- Carries a sprung vacuum nozzle out from an air slide that lifts and lowers it 20 mm for every part picked.
- Datum: top face and middle of the slide's seat, 13 mm wide and 40 mm long. The seat has M4 threads 6 mm in front of the middle and 9 mm behind it.
- Nozzle axis: vertical, 81 mm in front of the middle.
- The stem slides 3 mm in two bushes, 8 mm outside and 4 mm long, with 0.015 mm clearance. At rest its clip sits 12 mm above the datum, and its stop shoulder is 15 mm below.
- The tip ends 38.2 mm below the datum and may wander 0.03 mm sideways at most.
- A 2 mm pin, 6 mm above the datum, points at the stem from the front and keeps it from turning.
- Load: 50 N upward at the nozzle if it jams. 40 a year.

The tip's sideways play decides the shape. Bushes in a plain 12 mm bar would let it wander 0.0075 + 0.015 × 38.2/12 = 0.055 mm, which is too much. A boss reaching 12 mm below the nose spreads the bushes over 24 mm and brings this to 0.024 mm. The boss also ends 3 mm above the stem's shoulder, which is the stroke asked for.

Elsewhere the arm stays 13 x 12 mm, to keep the lifted mass low. It is milled from 6061-T6 and anodised. The corner behind the boss has a 5.5 mm radius, so an ordinary cutter can form it.

If the nozzle jams, the front screw hole is the weak section: 50 × 75 = 3,750 N mm on about 140 mm³, or 27 MPa. The screw heads are sunk 4.5 mm.

One 8 mm bore runs through nose and boss, so both bushes line up. The pin's 2 mm hole is reamed from the front into that bore.

CAD program (OpenSCAD, mm):

```openscad
// Nozzle arm.

$fn = 96;

eps = 0.01;

CLEAR = 4.5;  // M4
COUNTERBORE = 8;
SINK = 4.5;
NUT_BLOCK = 40;
ARM_W = 13;
ARM_T = 12;
ARM_SCREWS = [-6, 9];
ARM_REACH = 81;
ARM_NOSE = 8;
NOZZLE_BUSH = 8;
ARM_BOSS = 12;  // under the arm's nose: it sets the two bushes far apart
ARM_BOSS_R = 5.5;
NOZZLE_PIN_D = 2;

// A hole down from the origin, open at the top.
module drill(d, depth) {
    translate([0, 0, -depth])
        cylinder(d = d, h = depth + eps);
}

// A through clearance hole, counterbored for a cap screw.
module clear(depth, sink) {
    drill(CLEAR, depth + eps);
    drill(COUNTERBORE, sink);
}

// Side view: y to the right, z up.
module profile() {
    tip = -ARM_REACH - ARM_NOSE;
    offset(r = -ARM_BOSS_R) offset(delta = ARM_BOSS_R)
        polygon([
            [tip, -ARM_BOSS],
            [ARM_NOSE - ARM_REACH, -ARM_BOSS],
            [ARM_NOSE - ARM_REACH, 0],
            [NUT_BLOCK / 2, 0],
            [NUT_BLOCK / 2, ARM_T],
            [tip, ARM_T]
        ]);
}

module arm() {
    difference() {
        rotate([90, 0, 90])
            linear_extrude(height = ARM_W, center = true)
                profile();

        for (y = ARM_SCREWS)
            translate([0, y, ARM_T])
                clear(ARM_T, SINK);

        translate([0, -ARM_REACH, ARM_T])
            drill(NOZZLE_BUSH, ARM_T + ARM_BOSS + eps);

        // nozzle pin, from the tip into the bush's bore
        translate([0, -ARM_REACH - ARM_NOSE, ARM_T / 2])
            rotate([90, 0, 0])
                drill(NOZZLE_PIN_D, ARM_NOSE);
    }
}

arm();
```
